The ends of a furnace's process tube rest on supports outside the cabinet. Design the arm that carries one; the same arm must fit left and right. Datum: wall face x = 0, arm's top z = 0, centre line y = 0, in mm.
- The wall has four captive M5 nuts at y ±24, z −20 and −46.
- The support's foot is 62 wide and lies on top, from x 43 to 120 at one end of the furnace and from 52 to 129 at the other.
- Four M5 screws hold the foot at y ±17: at x 64 and 92, or at x 73 and 101. It must slide by 5 either way, and its nuts go on from below.
- A hand leans on the arm with 150 N at x = 135.
- Indoor lab use; 600 a year.

I fold the arm from 1.5 mm DC01 sheet as a tray turned upside down, 140 mm long and 70 mm wide. Its flat top takes the foot, and the open underside lets a spanner reach the nuts.

The hand's load bends the root with 150 N × 135 mm = 20 N·m. With side flanges 55 mm deep there, the section modulus is about 2,300 mm³ and the stress 9 MPa. The depth holds for 43 mm, then tapers to 15 mm at the tip as the bending falls. The root flange spreads the load over four screws; pivoting on its lower edge, each upper one sees about 270 N.

Two slots, 5.5 mm wide and 76 mm long, cover both support positions and the sliding, so left and right are one part. The corners are welded shut, which ties the flanges together, and the arm is powder coated.

The model, in CadQuery:

```python
"""Arm."""

import cadquery as cq

SIDES = (-1, 1)
CLEAR = {3: 3.4, 4: 4.5, 5: 5.5}
WIDTH = 350
SHEET = 1.5
ARM_L = 140
ARM_W = 70
ARM_ROOT_H = 55
ARM_ROOT_L = 43
ARM_TIP_H = 15
ARM_SLOT, ARM_SLOT_Y = (230, 306), 17
ARM_SCREW_Y, ARM_SCREW_Z = 24, (20, 46)
ARM_HOLES = [(s * ARM_SCREW_Y, -z) for z in ARM_SCREW_Z for s in SIDES]


def folded(plane, t, start, end, left, right):
    """The section of a sheet from start to end, with flanges of these heights folded down."""
    return (
        plane.moveTo(start, -left)
        .vLineTo(-2 * t)
        .tangentArcPoint((2 * t, 2 * t))
        .hLineTo(end - 2 * t)
        .tangentArcPoint((2 * t, -2 * t))
        .vLineTo(-right)
        .hLine(-t)
        .vLineTo(-2 * t)
        .tangentArcPoint((-t, t))
        .hLineTo(start + 2 * t)
        .tangentArcPoint((-t, -t))
        .vLineTo(-left)
        .close()
    )


# The top with its root and tip flanges, then with its side flanges
ends = folded(cq.Workplane("XZ"), SHEET, 0, ARM_L, ARM_ROOT_H, ARM_TIP_H).extrude(
    ARM_W / 2 - 2 * SHEET, both=True
)
sides = folded(
    cq.Workplane("YZ", origin=(ARM_L / 2, 0, 0)),
    SHEET, -ARM_W / 2, ARM_W / 2, ARM_ROOT_H, ARM_ROOT_H,
).extrude(ARM_L / 2 - 2 * SHEET, both=True)
part = ends.union(sides)

# The side flanges run on over the corners
corners = (
    cq.Workplane("XY", origin=(ARM_L / 2, 0, -ARM_ROOT_H))
    .pushPoints([(0, s * (ARM_W - SHEET) / 2) for s in SIDES])
    .rect(ARM_L, SHEET)
    .extrude(ARM_ROOT_H - 2 * SHEET)
)
part = part.union(corners)

# The slope from root to tip
slope = (
    cq.Workplane("XZ")
    .polyline([(ARM_ROOT_L, -ARM_ROOT_H), (ARM_L, -ARM_ROOT_H), (ARM_L, -ARM_TIP_H)])
    .close()
    .extrude(ARM_W, both=True)
)
part = part.cut(slope)

slots = (
    cq.Workplane("XY")
    .pushPoints([((sum(ARM_SLOT) - WIDTH) / 2, s * ARM_SLOT_Y) for s in SIDES])
    .slot2D(ARM_SLOT[1] - ARM_SLOT[0], CLEAR[5])
    .extrude(-SHEET)
)
part = part.cut(slots)

holes = (
    cq.Workplane("YZ")
    .pushPoints(ARM_HOLES)
    .circle(CLEAR[5] / 2)
    .extrude(2 * SHEET, both=True)
)
part = part.cut(holes)

result = part
```
